- Locks a bearing's inner ring to a plain 30 mm shaft, h6 to h9, that turns one way at 1,500 rpm.
- Datum: the front end of the inner ring; plus is away from the bearing.
- The ring ends in a cam: 36.4 mm across at the datum, narrowing backward at 8 degrees a side, 4.3 mm long, 0.8 mm off the shaft axis, with a 0.4 mm chamfer at the tip. Behind it is a 40.3 mm shoulder. The ring's bore is 30.01 mm.
- A fixed shield lies at -5.9.
- Fitters have hex keys, a hammer and a punch. They knock it tight to about 30 N·m, and it must not turn back.
- Thrust along the shaft: 400 N.
- Room ahead of the datum: 20 mm.
- Outdoors, rain and dust.
- 50,000 a year.

The cam already offers a wedge, so the collar answers it with a recess 4 mm deep and equally off centre, 37.75 mm across at the floor and 36.63 at the mouth. Lined up, it slips over with 0.17 mm to spare. It wedges after about 52 degrees on a full-size shaft and 57 on the thinnest. The matching 8 degree taper draws it against the ring.

Its rim stays 0.3 mm off the shoulder and 1.9 mm off the shield.

The collar is 44 mm across, which leaves 2.3 mm of wall at the thin side of the recess and 7 mm round the 30.05 mm bore. That gives an M8 x 1 set screw more than five full turns of thread. The screw bites the shaft and stops the collar turning back. A blind hole, 5 mm wide and 90 degrees from the screw, takes the punch and leaves 2 mm of steel over the bore.

It is turned from quenched and tempered 42CrMo4 tube, strong enough for the thin wall yet still easy to cut, then zinc plated.

The part in CadQuery (millimetres):

```python
"""Collar."""

from math import radians, sin, tan
import cadquery as cq

CAM_D = 36.4
ECCENTRIC = 0.8
BACK_TAPER = 8
CHAMFER = 0.4
COLLAR_D, COLLAR_L, COLLAR_BORE, COLLAR_CHAMFER = 44, 12, 30.05, 0.8
RECESS_L, LOCK_ANGLE = 4, 50  # it wedges this far from where recess and cam line up
RECESS_D = CAM_D + 4 * ECCENTRIC * sin(radians(LOCK_ANGLE / 2))
SCREW_D = 8
SCREW_Z = 6
DRIFT_D, DRIFT_DEPTH, DRILL_POINT = 5, 3.5, 118  # blind hole for a drift

mouth = RECESS_D - 2 * RECESS_L * tan(radians(BACK_TAPER))
collar = (
    cq.Workplane("XY", origin=(0, 0, -RECESS_L))
    .circle(COLLAR_D / 2)
    .extrude(RECESS_L + COLLAR_L)
    .faces(">Z").edges().chamfer(COLLAR_CHAMFER)
    .faces("<Z").edges().chamfer(CHAMFER)
)

# Undercut recess, off centre toward the screw
recess = (
    cq.Workplane("XY", origin=(ECCENTRIC, 0, -RECESS_L))
    .circle(mouth / 2)
    .extrude(RECESS_L, taper=-BACK_TAPER)
    .faces(">Z").edges().fillet(CHAMFER)
)
collar = (
    collar.cut(recess)
    .faces(">Z").workplane(origin=(0, 0, COLLAR_L))
    .hole(COLLAR_BORE)
    .edges("%CIRCLE")
    .filter(lambda e: abs(e.radius() - COLLAR_BORE / 2) < 0.001)
    .chamfer(CHAMFER)
)

# Thread for the set screw, blind hole for the drift
screw = (
    cq.Workplane("YZ", origin=(COLLAR_D / 2, 0, SCREW_Z))
    .circle(SCREW_D / 2)
    .extrude(-COLLAR_D / 4)
)
floor = COLLAR_D / 2 - DRIFT_DEPTH
drift = (
    cq.Workplane("XY", origin=(0, 0, SCREW_Z))
    .polyline([
        (0, -COLLAR_D / 2),
        (DRIFT_D / 2, -COLLAR_D / 2),
        (DRIFT_D / 2, -floor),
        (0, DRIFT_D / 2 / tan(radians(DRILL_POINT / 2)) - floor),
    ])
    .close()
    .revolve(360, (0, 0, 0), (0, 1, 0))
)

result = collar.cut(screw).cut(drift)
```
